- Stiffens the joint between a mower's side wall and its track beam, near the beam's end.
- Datum: the corner where the wall's outer face meets the top of a 4 mm shelf. Out is away from the wall, up is along it. The corner has a 4 mm inside radius.
- The shelf is 45 mm wide and ends at the beam's inner face. The beam's top is 8 mm above the shelf, with an 8 mm edge radius; a wheel slot opens 71 mm out.
- A moving track passes: its edge is 16 mm out, from 55 mm up, and needs 10 mm of clearance. Its guide lugs, from 54 mm out, hang down to 23 mm up.
- Worst load: the whole machine on one wheel, 2.45 kN, 90 mm out.
- Mud and stones; 2,400 a year.

The load bends the shelf upward, and a 4 mm shelf alone is soft in that direction. A flat rib standing on it is the direct answer: 10 mm S355, laser-cut.

The track shapes the outline. Low down, the rib reaches 56 mm out and steps over the beam's edge with a toe only 3 mm high, which stays under the guide lugs. From there it rises to a knee 38 mm up, with a 30 mm radius. Above the knee it is just 6 mm wide, which leaves the track its 10 mm. This slim leg runs on to 172 mm, so that the rib's push on the wall is spread beyond the knee.

At the beam's inner face the rib is 16.9 mm high: 2.45 kN × 45 mm / 476 mm³ = 232 MPa, before the shelf takes any share. A 6 mm chamfer clears the bend in the corner.

The part in FreeCAD (millimetres):

```python
"""End gusset."""

import math

import FreeCAD as App
import Part
from FreeCAD import Vector

BODY_Y = 438  # outer face of a side plate
SHELF_Z = 136
GUSSET_T, GUSSET_TOP = 10, 308
BESIDE_TRACK = 6  # the rib's width above the knee: 10 is left to the track's edge
TRACK_Y = 528
BEAM_TOP = 144
BEAM_W = 90


def outline(*corners):
    """A closed outline; a corner's third number is its radius."""
    points = [Vector(corner[0], corner[1], 0) for corner in corners]
    starts, ends, arcs = [], [], []
    for i, corner in enumerate(corners):
        point = points[i]
        if len(corner) == 3:
            radius = corner[2]
            before = (points[i - 1] - point).normalize()
            after = (points[(i + 1) % len(points)] - point).normalize()
            half = before.getAngle(after) / 2
            inward = (before + after).normalize()
            start = point + before * (radius / math.tan(half))
            end = point + after * (radius / math.tan(half))
            middle = point + inward * (radius / math.sin(half) - radius)
            starts.append(start)
            ends.append(end)
            arcs.append(Part.Arc(start, middle, end).toShape())
        else:
            starts.append(point)
            ends.append(point)
            arcs.append(None)

    edges = []
    for i, arc in enumerate(arcs):
        edges.append(Part.LineSegment(ends[i - 1], starts[i]).toShape())
        if arc:
            edges.append(arc)
    return Part.Face(Part.Wire(edges))


toe = 56
knee = 38

step, rise, top = TRACK_Y - BEAM_W / 2 - BODY_Y, BEAM_TOP - SHELF_Z, GUSSET_TOP - SHELF_Z
profile = outline((0, 6), (6, 0), (step, 0), (step, rise), (toe, rise), (toe, rise + 3), (BESIDE_TRACK, knee, 30), (BESIDE_TRACK, top - 8), (0, top))
rib = profile.translated(Vector(0, 0, -GUSSET_T / 2)).extrude(Vector(0, 0, GUSSET_T))

result = rib
Part.show(result)
```
